A robot joint finds its output angle at switch-on by comparing two magnets, one on the motor shaft and one on this geared side wheel. Heights count from the lower face of the wheel's bearing.
- The wheel makes five turns for six of the motor shaft.
- Shaft pinion: 40 teeth, module 0.5, 20°, at 3.3 to 5.3, its teeth 0.06 mm thin. The axes are 22 mm apart.
- Bearing: one ball bearing 3 x 7 x 3, at 0 to 3, pressed on by its inner ring, which is 4.3 mm across. The fixed boss round it is flush with its top.
- Magnet: disc 4 x 1, magnetised across, glued in with its face at 10.7. The sensor's board lies at 12.7.
- The housing wall stands 13.5 mm from the wheel's axis.
- Angle error from tooth play: far below 30°.
- Speed 1,100 rpm; no load but the bearing's drag.
- 1,500 a year.

Five turns for six need 40 x 6/5 = 48 teeth. With module 0.5 they fit the 22 mm between the axes, and the wheel is 25 mm across, 1 mm clear of the wall.

The wheel carries almost no load, but it holds a magnet that a sensor reads. Brass C360 leaves the field alone and cuts cleanly, so stub, wheel and stalk are turned in one piece and the teeth are hobbed.

The stub of 3.005 mm is pressed into the bearing. Above it a collar, 4.2 mm wide and 0.3 mm high, rests on the inner ring alone and holds the teeth clear of the fixed boss. The toothed rim is 2 mm wide, level with the pinion.

A 6 mm stalk lifts the magnet 5.4 mm above the teeth, close to the sensor. Its pocket is 4.1 mm wide and 1 mm deep, so the magnet ends flush.

The teeth are 0.06 mm thin. With the pinion's share the play is 0.12 mm at 12 mm radius, or 0.6°.

The part in build123d (millimetres):

```python
"""Encoder wheel."""

from math import acos, cos, degrees, pi, radians, sin, tan
from build123d import *

def polar(radius, angle):
    return radius * cos(radians(angle)), radius * sin(radians(angle))


def height(steps, count=None):
    """Turned faces are lists of (diameter, length), from the bottom up: the height of the first so many."""
    return sum(length for _, length in steps[:count])


EDGE = 0.2
LEAD_IN = (0.4, 0.7)  # 30 degrees, where pieces meet unseen
K5 = 0.005
MODULE, PRESSURE_ANGLE = 0.5, 20
WHEEL_BEARING = (3, 7, 3)
WHEEL_TEETH = 48
ENCODER_BACKLASH = 0.06
ENCODER_W = 2
STALK_H = 5.4
WHEEL_MAGNET = (4, 1)
MAGNET_PLAY = 0.1
WHEEL_OUT = [(WHEEL_BEARING[0] + K5, 3), (4.2, 0.3), (MODULE * (WHEEL_TEETH + 2), ENCODER_W), (6, STALK_H)]


def stairs(steps, inside=False, leads=()):
    """The (radius, z) outline of a turned face from the bottom up, its outer corners chamfered; leads numbers the faces that have a lead-in."""
    side, points, z = -1 if inside else 1, [], 0
    for i, (d, length) in enumerate(steps):
        for other, at, way in ((i - 1, z, 1), (i + 1, z + length, -1)):
            proud = other in (-1, len(steps)) or side * (d - steps[other][0]) > 4 * EDGE
            across, along = LEAD_IN if max(i, other) in leads else (EDGE, EDGE)
            points += [(d / 2 - side * across, at), (d / 2, at + way * along)][::way] if d and proud and length > 2 * EDGE else [(d / 2, at)]
        z += length
    return points


def half_section(outside, inside=None, leads=(), bore_leads=()):
    with BuildSketch(Plane.XZ) as section:
        Polygon(*stairs(outside, False, leads), *stairs(inside or [(0, height(outside))], True, bore_leads)[::-1], align=None)
    return section.sketch


def flank(teeth, backlash, addendum=1, dedendum=1.25):
    """(radius, degrees off the tooth's middle) along an involute flank, from root to tip."""
    pitch = MODULE * teeth / 2
    base, root, tip = pitch * cos(radians(PRESSURE_ANGLE)), pitch - dedendum * MODULE, pitch + addendum * MODULE

    def involute(r):
        angle = acos(min(1, base / r))
        return tan(angle) - angle

    half = (pi * MODULE / 2 - backlash) / (2 * pitch) + involute(pitch)
    start = max(root, base)
    return [(r, degrees(half - involute(r))) for r in sorted({root, start, (start + pitch) / 2, pitch, (pitch + tip) / 2, tip})]


def gear_face(teeth, backlash, addendum=1, dedendum=1.25):
    side = flank(teeth, backlash, addendum, dedendum)
    (root, foot), (tip, _), step = side[0], side[-1], 360 / teeth
    with BuildLine() as tooth:
        for hand in (-1, 1):
            points = [polar(r, hand * a) for r, a in side]
            Spline(points[-5:])
            if len(points) > 5:  # radial under the base circle
                Line(points[:2])
        ThreePointArc(polar(tip, -side[-1][1]), (tip, 0), polar(*side[-1]))
        ThreePointArc(polar(root, foot), polar(root, step / 2), polar(root, step - foot))
    return Face(Wire([edge.rotate(Axis.Z, step * i) for i in range(teeth) for edge in tooth.edges()]))


def tooth_gaps(teeth, backlash, z):
    with BuildSketch(Plane.XY.offset(z)) as gaps:
        Circle(MODULE * teeth)
        add(gear_face(teeth, backlash), mode=Mode.SUBTRACT)
    return gaps.sketch


with BuildPart() as wheel:
    revolve(half_section(WHEEL_OUT), Axis.Z)
    with Locations((0, 0, height(WHEEL_OUT))):
        Hole((WHEEL_MAGNET[0] + MAGNET_PLAY) / 2, WHEEL_MAGNET[1])
    extrude(tooth_gaps(WHEEL_TEETH, ENCODER_BACKLASH, height(WHEEL_OUT, 2)), ENCODER_W, mode=Mode.SUBTRACT)

result = wheel.part
```
